- Closes the output end of a conveyor roller's still motor casing and carries the turning output shaft.
- Datum: the casing's end face; positive runs inward, to the gears.
- Casing: steel, 44 mm outside, 42 mm bore. It goes on over the stacked gears and can be rolled or staked inward.
- Two sealed 6902 bearings (15 × 28 × 7 mm, C3) sit at 0 to 14 mm. A shaft collar, 18.5 mm across, lies at -1.5 to 0 mm.
- A gear carrier, 30.4 mm across, turns at 16 to 26.5 mm.
- The fixed ring gear starts at 26.5 mm. It has three even keyways, 4 mm wide, from 19.8 mm radius outward. The casing is later staked into its flutes, midway between keyways and then hidden.
- Outside, a 45.3 mm bore turns round the casing, and a hub turns at -6.4 mm.
- Load: under 15 N of motor weight, some side load as the outer tube bows, and bearing drag both ways.
- Grease inside; 0 to 40 °C plus motor heat.
- 100,000 a year, at low cost.

With under 15 N of motor weight to carry and 100,000 a year, a moulding can replace a turned housing; the side load from the bowing tube is to be tested. Glass-filled PBT hardly swells, and outgrows steel less than unfilled PBT.

Solid plastic from seat to casing would be 7 mm thick and would sink. Seat and skirt are therefore separate walls of about 2.2 mm, joined by six 1.5 mm ribs that pass the casing's squeeze to the seat.

The seat is 27.96 mm. Moulding can vary it by 0.08 mm, which could leave a bearing 0.04 mm loose, so a rim swaged hot over the pair holds it against the 24.5 mm lip.

The casing stops on the 44 mm flange. The skirt is 42.1 mm, a light press, and runs 26.5 mm to the ring gear, round the carrier. A groove 6 mm from the flange takes a bead rolled in the casing. A round bead resists rotation by friction alone, so three lugs enter the ring's keyways. Lugs of the keyways' own size, 4 mm wide from 19.8 mm radius, would have no clearance there, and a small moulding error would jam them. The lugs are therefore 3.8 mm wide and start at 20 mm radius, which gives 0.2 mm across and 0.2 mm beneath.

A 2.5 mm recess in the outer face, in line with one lug, shows the staking press where the hidden flutes lie.

CAD program (CadQuery, mm):

```python
"""Output holder."""

from math import radians, tan
import cadquery as cq

FLANGE_T = 2.75
STAKE_R, STAKE_DEPTH = 4, 0.8  # the ball of the staking punch
PRESS = 0.04
SLIP = 0.05
WALL, RIB, RIBS, DRAFT, EDGE, LEAD_IN, ROOT_R = 2.2, 1.5, 6, 1, 0.5, 1.5, 0.8
SLOPE = tan(radians(DRAFT))
MOULDED_PRESS = 0.1  # in glass-filled PBT, which neither swells nor outgrows steel by much
MAIN_D = 28
MAIN_W = 7
PAIR = 2 * MAIN_W
MAIN_SEAT = MAIN_D - PRESS
FIRST_PIN_L = 16
SECOND_PIN_L = 20
THRUST_T = 1.5
LIP_BORE = 24.5
HOUSING_RIB_L = 12
INDEX_D, INDEX_R, INDEX_DEPTH = 2.5, 17.5, 1  # takes the pin by which the staking press finds the ring gear's flutes
RIM_SWAGED = [(1, 1), (-1, 1), (-1, 0)]  # as closed hot over the bearings; it is moulded upright, to 2.4 mm past them, so that they can enter
CASING_D = 44
CASING_BORE = 42
POCKET_Z = 6
LUGS, LUG_L, KEYWAY_W, KEYWAY_R = 3, 3, 4, 19.8  # lugs key brackets, stator, ring gear and output holder to each other
LUG_PLAY = 0.2  # in a keyway, across the lug and beneath it, so that a small moulding error doesn't jam it
STATOR_AT = 77
STACK = 50
FRONT_L = 16
FIRST_W, SECOND_W, END_PLAY = 8, 10, 0.15
PIN_SHORT = 0.5  # pressed flush with a carrier's back, the pins end inside their planets
CARRIER_T, OUTPUT_T = FIRST_PIN_L - FIRST_W + PIN_SHORT, SECOND_PIN_L - SECOND_W + PIN_SHORT
CARRIER_L = OUTPUT_T + 2
RING_AT = STATOR_AT + STACK + FRONT_L
FIRST_AT = RING_AT + THRUST_T + END_PLAY
CARRIER_AT = FIRST_AT + FIRST_W + END_PLAY
SECOND_AT = CARRIER_AT + CARRIER_T + THRUST_T + END_PLAY
OUTPUT_AT = SECOND_AT + SECOND_W + END_PLAY
JOURNAL_AT = OUTPUT_AT + CARRIER_L
NECK_AT = JOURNAL_AT + PAIR


def half_section(*points):
    """A profile of (radius, z) points, to revolve."""
    return cq.Workplane("XZ").polyline(points).close()


def bead(diameter, z):
    """The room that a roller takes as it runs a bead round a tube."""
    return (
        cq.Workplane("XZ")
        .moveTo(diameter / 2 + STAKE_R - STAKE_DEPTH, z)
        .circle(STAKE_R)
        .revolve(360, (0, 0, 0), (0, 1, 0))
    )


def lug_plan(z):
    """The ring gear's keyways, less the lugs' play."""
    return (
        cq.Workplane("XY", origin=(0, 0, z))
        .polarArray(KEYWAY_R + LUG_PLAY + KEYWAY_W / 2, 0, 360, LUGS)
        .rect(KEYWAY_W, KEYWAY_W - LUG_PLAY)
    )


def lugs(z):
    room = (
        cq.Workplane("XY", origin=(0, 0, z))
        .circle(CASING_BORE / 2 - 2 * SLIP)
        .extrude(LUG_L, both=True)
    )
    return lug_plan(z).extrude(LUG_L, both=True).intersect(room)


def ribs(inner, outer, z=0):
    return (
        cq.Workplane("XY", origin=(0, 0, z))
        .polarArray((inner + outer) / 2, 0, 360, RIBS)
        .rect(outer - inner, RIB)
    )


def bearing_housing(skirt, length, flange, rim):
    """A flanged plug. Two bearings are pressed in to its lip, at z = 0, and its rim is closed over them."""
    outer, bore = skirt / 2, MAIN_SEAT / 2
    index = (
        cq.Workplane("XY", origin=(INDEX_R, 0, -FLANGE_T))
        .circle(INDEX_D / 2)
        .extrude(INDEX_DEPTH)
    )
    return (
        half_section(
            (LIP_BORE / 2, -FLANGE_T), (flange / 2, -FLANGE_T), (flange / 2, 0), (outer, 0), (outer, length - LEAD_IN), (outer - EDGE, length),
            (outer - WALL + length * SLOPE / 2, length), (outer - WALL - length * SLOPE / 2, 0),
            (bore + WALL, 0), (bore + WALL - PAIR * SLOPE, PAIR), *[(bore + r, PAIR + z) for r, z in rim],
            (bore, PAIR), (bore, 0), (LIP_BORE / 2, 0))
        .revolve(360, (0, 0, 0), (0, 1, 0))
        # the roots of the groove between the bearing seat and the skirt
        .edges("%CIRCLE")
        .filter(lambda e: abs(e.Center().z) < 0.1 and bore + EDGE < e.radius() < outer - EDGE)
        .fillet(ROOT_R)
        .faces("<Z").edges(cq.selectors.RadiusNthSelector(-1)).fillet(1.2)
        .union(ribs(bore + WALL / 2, outer - WALL / 2).extrude(HOUSING_RIB_L, taper=DRAFT))
        .cut(index)
    )


rim = RIM_SWAGED

holder = (
    bearing_housing(CASING_BORE + MOULDED_PRESS, NECK_AT - OUTPUT_AT, CASING_D, rim)
    .cut(bead(CASING_BORE, POCKET_Z))
    .union(lugs(NECK_AT - OUTPUT_AT))
)

result = holder
```
